Nine status lamps must shine evenly through a 3 mm black panel on a shop robot, and be hidden when off. The panel has nine rounded square openings in a cross: 9.4 mm wide at the centre, 6.4 mm at 15 mm and 3.4 mm at 26 mm from it on both axes. Below its underside there are 6.4 mm to the lamp board, of which the lamps need the lower 2 mm, and nothing else stands within 34 mm of the centre; the part bears no load, and 150 a year are wanted.

The guide has to fill nine openings, spread the light and stay in place. One piece avoids bonding nine small plugs in line. I print it in opal resin, which scatters the light of each lamp and renders the 3 mm dots cleanly.

The dots are 9, 6 and 3 mm wide, so each has 0.2 mm of play on every side. They are 3 mm high and end flush with the panel's outside.

Behind them lies a cross of two bars, 64 x 18 mm and 3.5 mm thick. It extends at least 4 mm beyond the outer openings and the sides of the middle one, and this border takes the glue. Its back stays 2.9 mm above the board, clear of the lamps.

The part in CadQuery (millimetres):

```python
"""Light guide."""

import cadquery as cq

PANE_T = 3
DOTS = [(0, 0, 9), *[(s * d * i, s * d * j, w) for d, w in ((15, 6), (26, 3)) for i, j in ((1, 0), (0, 1)) for s in (-1, 1)]]  # status lights: x, y, width

guide = (
    cq.Workplane("XY")
    .slot2D(64, 18)
    .extrude(-3.5)
    .union(cq.Workplane("XY").slot2D(64, 18, 90).extrude(-3.5))
)

for x, y, w in DOTS:
    dot = (
        cq.Workplane("XY")
        .center(x, y)
        .rect(w, w)
        .extrude(PANE_T)
        .edges("|Z")
        .fillet(w / 4)
    )
    guide = guide.union(dot)

result = guide
```
